Each axle of a pool robot carries two brush rollers end to end, with a gap between them where hair could wind on to the shaft. This part fills that gap and takes the rollers' side thrust. The axle is fixed, 10 mm across, in stainless steel. The end faces of the rollers, flat acetal discs 67 mm across, stand 3.2 mm to either side of the middle and turn at up to 54 rpm in opposite senses when the robot spins. When it is dragged sideways on the deck, one roller pushes with about 25 N. Everything runs flooded with chlorinated, gritty water and gets no grease. Two go into each robot, so 20,000 a year.

HDPE runs on acetal and steel with only water between them, and moulds cheaply.

The hub is 6 mm thick, which leaves 0.2 mm to each roller. It stands 0.1 mm proud of the rim on each side, so that the thrust is taken near the axle, where the rubbing speed and drag are least. Its face has about 95 mm², so 25 N makes only 0.26 MPa.

The disc is 64 mm across, just inside the rollers' 67 mm, and shuts the gap almost to their edge. Between hub and rim the web is 2.2 mm thick, which saves material and cooling time. The bore is 10.3 mm at its middle and opens toward both ends, so the mould can part in the middle plane and the disc slides easily on to the axle.

CAD program (FreeCAD, mm):

```python
"""Centre disc."""

import math

import FreeCAD as App
import Part
from FreeCAD import Vector

DRAFT = 0.6  # degrees, on bosses, ribs and bores
AXLE_D = 10
RUN_PLAY = 0.3
HUB_D = 16
INNER_FLANGE, DISC_R, DISC_PLAY = 2.5, 32, 0.2
TUBE_START = 5.7


def slope(angle=DRAFT):
    return math.tan(math.radians(angle))


def turned(*outline):
    """The solid that an outline of (radius, z) sweeps about z."""
    points = [Vector(r, 0, z) for r, z in outline]
    face = Part.Face(Part.makePolygon(points + points[:1]))
    return face.revolve(Vector(0, 0, 0), Vector(0, 0, 1), 360)


def make_centre_disc():
    """Fills the gap between the two halves of a roller, so that hair can't wind on the axle. Its hub is their thrust washer."""
    hub = TUBE_START - INNER_FLANGE - DISC_PLAY
    edge, web = hub - 0.1, 1.1
    half = [(0, hub), (HUB_D / 2 - 0.1, hub), (HUB_D / 2, web), (DISC_R - 2.3, web), (DISC_R - 2.2, edge), (DISC_R - 0.05, edge)]
    disc = turned(*half, (DISC_R, 0), *[(r, -z) for r, z in half[::-1]])
    return disc.cut(bush_bore(-hub, hub))


def bush_bore(low, high, d=AXLE_D + RUN_PLAY):
    """A running bore, d across at its middle and drafted toward the lead-in at each end."""
    r, mouth = d / 2, d / 2 + (high - low) / 2 * slope()
    return turned((0, low), (mouth + 0.5, low), (mouth, low + 0.5), (r, (low + high) / 2), (mouth, high - 0.5), (mouth + 0.5, high), (0, high))


result = make_centre_disc()
Part.show(result)
```
